A delivery robot, 151 kg laden, needs the floor of its welded frame, 300 a year, for dry indoor use. From the ground under the drive axle (x left, y rear, z up), the front castors bolt up at z 84 about (±117, -276), M6 on 51.5 x 61.5 mm; each pushes up at most 640 N, 30 mm off its swivel. Rear castors about (±162, 276) sweep 62 mm round, below z 73. Side walls stand at x ±123, to y ±306.

A battery 130 mm high sits midway, its top below z 190; keep 35 mm off the ground. M4 fixings: driver 166 x 60 about (0, -153), converter (-96, 119) and (-4, 153), contactor (28, 140) and (82, 140), computer 152 x 76 about (0, 265), lidar posts 72 x 46 about (0, -268), with key access below on a 40 mm square. M6 cover fixings: (±135, -327), (±98, 327). Dock wiring fills x ±58 behind y 325.

The battery wants a low floor and the castors want 84 mm, so one sheet takes two levels: a floor with its underside at z 40, and a shelf at z 84 at each end, joined by upright webs at y ±210. That is four folds in 3 mm S235, laser cut with every hole and then welded to the walls.

The front shelf is 324 mm wide to back the whole castor plates. The rear one stays at 246 mm, between the walls, and passes over the swinging castors. With both front castors trailing forward, the bare sheet at the shelf's root would see 1,280 x 96 / 369 = 333 MPa, over 235 MPa. So the side walls are welded down along this shelf too and stiffen its root.

Castor holes are 8.7 mm for clinch nuts, so the screws go in from below. Four 8 mm holes pass the lidar's key, and a notch 124 mm wide and 18 mm deep clears the dock wiring.

The model, in build123d:

```python
"""Floor pan."""

from build123d import *

SIDES = (1, -1)
FRAME_T = 3
CLINCH = {3: (4.2, 6.3, 1.5), 4: (5.4, 7.9, 2), 5: (6.4, 8.7, 2), 6: (8.7, 11, 4)}  # clinch nuts: hole, body, height
STANDOFF = {3: 4.2, 4: 7.1, 6: 8.7}  # clinch standoffs: hole
SKIRT_FRONT_SCREWS = [(s * 135, -327) for s in SIDES]  # they stand on the lidar's shelf and locate the shell
SKIRT_REAR_SCREWS = [(s * 98, 327) for s in SIDES]
SKIRT_SCREWS = SKIRT_FRONT_SCREWS + SKIRT_REAR_SCREWS
LIDAR_Y = -268
LIDAR_HOLES = 40  # square of its M3 holes
LIDAR_POSTS = (72, 46)
DOCK = (112, 30, 6)
FLOOR_Z, PAN_Y, SIDE_X = 40, 210, 123
SHELF_X, SHELF_Y0, SHELF_Y1 = 162, 217, 336
CASTOR_X, CASTOR_Y = 117, 276
REAR_CASTOR_X = 162
CASTOR_H = 84
CASTOR_HOLES = (51.5, 61.5)
CASTORS = [(s * x, y) for x, y in ((CASTOR_X, -CASTOR_Y), (REAR_CASTOR_X, CASTOR_Y)) for s in SIDES]
SHELF_TOP = CASTOR_H + FRAME_T
DRIVER_Y = -153
DRIVER_HOLES = (166, 60)
COMPUTER_Y = 265
COMPUTER_HOLES = (152, 76)
CONVERTER_AT = (-50, 136)
CONVERTER_HOLES = (92, 34)
CONTACTOR_AT, CONTACTOR_HOLES = (55, 140), (54, 0)


def mirrored(points):
    """A polyline and its mirror image, as one run from one side to the other."""
    return [*points, *[(-u, v) for u, v in points[::-1]]]


def beside(points, d):
    """The same polyline, d to its left."""
    ways = [(Vector(b) - Vector(a)).normalized() for a, b in zip(points, points[1:])]
    normals = [Vector(-w.Y, w.X) for w in ways]
    return [tuple(Vector(p) + (m + n) * (d / (1 + m.dot(n))))[:2] for p, m, n in zip(points, [normals[0], *normals], [*normals, normals[-1]])]


def strip(points, t, r=None):
    """Section of a sheet t thick that lies to the left of a polyline, bent at the inside radius r, or at one of r in each corner."""
    radii, other = r if isinstance(r, tuple) else [r or t] * len(points), beside(points, t)
    with BuildSketch() as section:
        Polygon(*points, *other[::-1], align=None)
        for before, corner, after, twin, r in zip(points, points[1:], points[2:], other[1:], radii):
            left = (Vector(corner) - Vector(before)).cross(Vector(after) - Vector(corner)).Z > 0
            fillet(section.vertices().sort_by_distance(corner)[0], r + t if left else r)
            fillet(section.vertices().sort_by_distance(twin)[0], r if left else r + t)
    return section.sketch


def grid(pitch, centre=(0, 0)):
    return sorted({(centre[0] + s * pitch[0] / 2, centre[1] + e * pitch[1] / 2) for s in SIDES for e in SIDES})


FLOOR_SCREWS = [*grid(DRIVER_HOLES, (0, DRIVER_Y)), *grid(CONVERTER_HOLES, CONVERTER_AT)[::3], *grid(CONTACTOR_HOLES, CONTACTOR_AT)]
SHELF_SCREWS = grid(COMPUTER_HOLES, (0, COMPUTER_Y))
LIDAR_SCREWS = grid((LIDAR_HOLES, LIDAR_HOLES), (0, LIDAR_Y))
CASTOR_SCREWS = [hole for castor in CASTORS for hole in grid(CASTOR_HOLES, castor)]
FRONT_CASTOR_SCREWS = [(x, y) for x, y in CASTOR_SCREWS if y < 0]

with BuildPart() as pan:
    extrude(Plane.YZ * strip(mirrored([(-SHELF_Y1, CASTOR_H), (-PAN_Y, CASTOR_H), (-PAN_Y, FLOOR_Z)]), FRAME_T), amount=SHELF_X, both=True)
    with BuildSketch():
        RectangleRounded(2 * SIDE_X, 2 * SHELF_Y1, 8)
        with Locations((0, -(SHELF_Y0 + SHELF_Y1) / 2)):
            RectangleRounded(2 * SHELF_X, SHELF_Y1 - SHELF_Y0, 8)
        with Locations((0, SHELF_Y1)):  # way for the dock block
            RectangleRounded(DOCK[0] + 12, 36, 6, mode=Mode.SUBTRACT)
        for places, d in ((FRONT_CASTOR_SCREWS, CLINCH[6][0]), (SKIRT_SCREWS, STANDOFF[6]), (grid(LIDAR_POSTS, (0, LIDAR_Y)), STANDOFF[4]), (FLOOR_SCREWS + SHELF_SCREWS, CLINCH[4][0])):
            with Locations(*places):
                Circle(d / 2, mode=Mode.SUBTRACT)
        with Locations(*LIDAR_SCREWS):  # a key reaches the lidar's screws from below
            Circle(4, mode=Mode.SUBTRACT)
    extrude(amount=SHELF_TOP, mode=Mode.INTERSECT)

result = pan.part
```
